We need 400 hose connections a year for the bottom tank of a generator's radiator, through which the engine's pump draws its coolant. The tank's flat front wall is 5 mm aluminium with a 58 mm hole; on that hole's axis a rubber hose of 61.9 mm free bore comes from a 63.5 mm steel pipe that ends 108 mm in front of the wall, and the hose reaches to 53 mm from the wall, with a 14 mm wide clamp centred at 65 mm. The joint must stay tight outdoors from −15 °C up to the heat of the coolant, and hold the hose against 0.84 bar, which is the cap's 0.7 bar plus 1.4 m of water.

Pressure tries to push the hose off with 0.084 x π/4 x 63.5² = 270 N, and a smooth tube would leave that to friction alone. The neck therefore has a bead 1.5 mm high behind its mouth. From the bead's 66.5 mm crest it tapers to 62.5 mm at the mouth, so that the hose slides on; toward the tank it falls away within 3 mm, and the clamp sits behind it.

The neck is turned from thick-walled aluminium tube, which leaves the bead standing in one piece with it and can be welded to the aluminium tank. It is painted with the radiator.

Its outside is 63.5 mm, like the pipe's, so one straight hose fits both. The 58 mm bore continues the tank's hole without a step and leaves a wall of 2.75 mm. At 98 mm long it ends 10 mm short of the pipe, so the two do not touch, and the hose covers 45 mm of it.

The model, in build123d:

```python
"""Water neck. Turned from tube, with a bead behind its mouth; z = 0 on the tank."""

import math
from build123d import *

SIDES = NEAR, FAR = -1, 1
WATER_TANK = (140, 150)
WATER_TANK_X = 3338
TANK_FRONT, TANK_BACK = (WATER_TANK_X + s * WATER_TANK[0] / 2 for s in SIDES)
WATER_D = 63.5
NECK_X = 3170
BEAD_H = 1.5
BEAD_W = 8
BEAD_AT = 5


def spot(axis, u, v, w):
    """The point at w along an axis; u and v are the other two of x, y, z in their order."""
    return Vector({"X": (w, u, v), "Y": (u, w, v), "Z": (u, v, w)}[axis])


def route(points, radii, closed=False):
    """Straight lines through the points, each corner rounded by its radius."""
    points, stops = [Vector(p) for p in points], []
    for k, (p, r) in enumerate(zip(points, radii)):
        if not r or not closed and k in (0, len(points) - 1):
            stops.append([p])
            continue
        a, b = (points[k - 1] - p).normalized(), (points[(k + 1) % len(points)] - p).normalized()
        half = math.radians(a.get_angle(b)) / 2
        stops.append([p + a * (r / math.tan(half)), p + (a + b).normalized() * (r / math.sin(half) - r), p + b * (r / math.tan(half))])
    edges = []
    for here, onward in zip(stops, stops[1:] + stops[:1] * closed):
        if len(here) == 3:
            edges.append(Edge.make_three_point_arc(*here))
        if (onward[0] - here[-1]).length > 1e-6:
            edges.append(Edge.make_line(here[-1], onward[0]))
    return Wire(edges)


def turned(axis, *profile, at=(0, 0), mode=Mode.ADD):
    """Revolves a profile of (radius, length) or (radius, length, corner radius)."""
    wire = route([spot(axis, at[0] + p[0], at[1], p[1]) for p in profile], [p[2] if len(p) > 2 else 0 for p in profile], closed=True)
    revolve(Face(wire), Axis(spot(axis, *at, 0), spot(axis, 0, 0, 1)), mode=mode)


def neck_bore(d):
    return math.floor(d - 5)


d = WATER_D
length = TANK_FRONT - NECK_X

r, bore, crest = d / 2, neck_bore(d) / 2, length - BEAD_AT
with BuildPart() as neck:
    turned("Z", (bore, 0), (r, 0), (r, crest - BEAD_W / 2), (r + BEAD_H, crest - 1), (r + BEAD_H, crest), (r - 0.5, length), (bore, length))

result = neck.part
```
